Three of these gears share the load in the reducer of a robot's elbow, so 30 a year are needed. Each turns on a 5 mm steel pin, 15 mm from the reducer's axis, between a 15-tooth steel sun and a fixed, printed 45-tooth ring, both of module 1 with a 20° pressure angle. From the face that holds the pins, the pins stand 10 mm out, the sun's teeth run from 0.75 to 10.5 mm and a wall closes the room at 11 mm. The pins' holder delivers 5 N m at up to 60°/s, which turns each gear on its pin at 30 rpm. The joint is indoors, has no seals and won't be greased regularly.

Between a 15-tooth sun and a 45-tooth ring only (45 − 15) / 2 = 15 teeth fit. What remains open is the material, the width and the play.

Each pin carries 5 / 3 / 0.015 = 111 N, half of it from each mesh. On the pin that is 111 / (5 × 9.8) = 2.3 MPa, and the teeth see about 56 / (9.75 × 0.29) = 20 MPa. Acetal bears both, and it runs dry on steel and on a printed ring without a bush.

The blank is turned from rod and its bore reamed to 5.03 mm, which leaves 0.03 mm of play on the pin. The teeth are then hobbed on that bore, so they run true to it. They are 0.06 mm thin, for free running against a printed ring. A width of 10.4 mm covers nearly all of the sun's teeth and leaves 0.6 mm of end play in the room.

CAD program (CadQuery, mm):

```python
"""Planet."""

import math
import cadquery as cq

EDGE = 0.3
MODULE = 1
PLANET_BACKLASH = 0.06
PLANET_PLAY = 0.03
PLANET_TEETH = 15
PLANET_PIN = 5
PLANET_W = 10.4


def polar(r, angle):
    return r * math.cos(math.radians(angle)), r * math.sin(math.radians(angle))


def gear(teeth, width, addendum=1, dedendum=1.25, thinner=0):
    """A 20 degree involute wheel with a tooth on +x; its root lies below the base circle."""
    pitch, angle = MODULE * teeth / 2, math.radians(20)
    base, root, tip = pitch * math.cos(angle), pitch - dedendum * MODULE, pitch + addendum * MODULE

    def involute(a):
        return math.tan(a) - a

    def half(r):
        return math.degrees(
            (math.pi * MODULE / 2 - thinner) / (2 * pitch)
            + involute(angle)
            - involute(math.acos(min(base / r, 1)))
        )

    radii = [base + (tip - base) * k / 4 for k in range(5)]
    step = 360 / teeth
    outline = cq.Workplane("XY").moveTo(*polar(root, -half(base)))
    for k in range(teeth):
        middle = k * step
        rising = [polar(r, middle - half(r)) for r in radii]
        falling = [polar(r, middle + half(r)) for r in reversed(radii)]
        outline = (
            outline.lineTo(*rising[0])
            .spline(rising[1:], includeCurrent=True)
            .threePointArc(polar(tip, middle), falling[0])
            .spline(falling[1:], includeCurrent=True)
            .lineTo(*polar(root, middle + half(base)))
            .threePointArc(polar(root, middle + step / 2), polar(root, middle + step - half(base)))
        )
    return outline.close().extrude(width)


PLANET_BORE = PLANET_PIN + PLANET_PLAY

blank = (
    cq.Workplane("XY")
    .circle(MODULE * (PLANET_TEETH + 2) / 2)
    .circle(PLANET_BORE / 2)
    .extrude(PLANET_W)
    .edges("%CIRCLE")
    .chamfer(EDGE)
)

result = blank.intersect(gear(PLANET_TEETH, PLANET_W, 1.1, thinner=PLANET_BACKLASH))
```
